- Two of these couple the left and right halves of a rover's suspension, so that they swing oppositely. They mesh with each other, one turned end for end.
- Datum: mid-plane between two bulkheads, z along the axis, in mm.
- Bronze bushes: 16 bore, flange faces at z = ±63, outer ends at ±83.
- Driving gear: module 2.5, 36 teeth, 20°, at z = 25 to 53, centre distance 67.5.
- The other pinion: centre distance 45, reduction 1:1.
- A second 36-tooth gear, 95 over its tips, turns the opposite way at z = -25 to -53 on the driving gear's axis. It must not be touched.
- Torque 150 N m, slow swings of ±30°, greased, shocks from rough ground.
- Two a year.

A centre distance of 45 mm at 1:1 and module 2.5 fixes 18 teeth. The teeth run from z = -15 to 62.7. That covers the driving gear fully and gives 30 mm of overlap with the reversed twin, whose teeth start at +15.

Beyond the teeth the shaft drops to 22 mm. The second gear's tips come within 20 mm of the axis, so 9 mm stays free.

The tooth force is 150 / 0.0225 = 6.7 kN. On 28 mm of face the root sees about 310 MPa, with shocks on top, so I take 16MnCr5, hobbed and case-hardened. Both ends lie below the tooth root, and the hob can run out freely.

The 15.95 mm journals are in one piece with the gear and are ground after hardening. The toothed end stops 0.3 mm short of the bush flange.

The part in build123d (millimetres):

```python
"""Pinion."""

import math
from build123d import *

SIDES = (-1, 1)
BULKHEAD_T = 17
BULKHEAD_X = 66
MODULE = 2.5
PINION_Z = 18
BACKLASH = 0.15
JOURNAL_D, BUSH_D, BUSH_FLANGE = 16, 22, 3
PINION_FROM, PINION_TO, PINION_END = -15, BULKHEAD_X - BUSH_FLANGE - 0.3, BULKHEAD_X + BULKHEAD_T


def broken(profile):
    """A turned outline of (diameter, z) or (diameter, z, chamfer) as points (radius, z)."""
    plain, points = [Vector(p[0] / 2, p[1]) for p in profile], []
    for k, p in enumerate(profile):
        near = (plain[k - 1], plain[(k + 1) % len(plain)])
        points += [plain[k] + (q - plain[k]).normalized() * p[2] for q in near] if len(p) > 2 else [plain[k]]
    return [(p.X, p.Y) for p in points]


def half_section(outside, inside=None):
    """The sketch to revolve about Z; both outlines run toward +z."""
    inside = inside or [(0, outside[0][1]), (0, outside[-1][1])]
    with BuildSketch(Plane.XZ) as sketch:
        Polygon(*broken([*outside, *inside[::-1]]), align=None)
    return sketch.sketch


def level(z):
    return Plane.XY.offset(z)


def involute(teeth):
    """A spur gear's outline, with a tooth on +x."""
    pitch = MODULE * teeth / 2
    base, tip, root = pitch * math.cos(math.radians(20)), pitch + MODULE, pitch - 1.25 * MODULE
    roll = lambda r: math.tan(math.acos(base / r)) - math.acos(base / r)
    half = lambda r: (math.pi * MODULE / 2 - BACKLASH) / (2 * pitch) + roll(pitch) - roll(max(r, base))
    polar = lambda r, a: (r * math.cos(a), r * math.sin(a))
    radii = [base + (tip - base) * (k / 5) ** 1.5 for k in range(6)]
    with BuildSketch() as sketch:
        with BuildLine():
            for k in range(teeth):
                at, step = 2 * math.pi * k / teeth, 2 * math.pi / teeth
                for s in SIDES:
                    Spline(*[polar(r, at + s * half(r)) for r in radii])
                    Line(polar(root, at + s * half(root)), polar(base, at + s * half(base)))
                ThreePointArc(polar(tip, at - half(tip)), polar(tip, at), polar(tip, at + half(tip)))
                ThreePointArc(polar(root, at + half(root)), polar(root, at + step / 2), polar(root, at + step - half(root)))
        make_face()
    return sketch.sketch


PINION_BLANK = [(JOURNAL_D - 0.05, -PINION_END, 0.8), (JOURNAL_D - 0.05, -PINION_TO), (BUSH_D, -PINION_TO, 0.3), (BUSH_D, PINION_FROM), (MODULE * (PINION_Z + 2), PINION_FROM),
                (MODULE * (PINION_Z + 2), PINION_TO), (JOURNAL_D - 0.05, PINION_TO), (JOURNAL_D - 0.05, PINION_END, 0.8)]

with BuildPart() as part:
    extrude(level(PINION_FROM) * involute(PINION_Z), PINION_TO - PINION_FROM)
    revolve(half_section([*PINION_BLANK[:3], (BUSH_D, PINION_TO), *PINION_BLANK[-2:]]), Axis.Z)

result = part.part
```
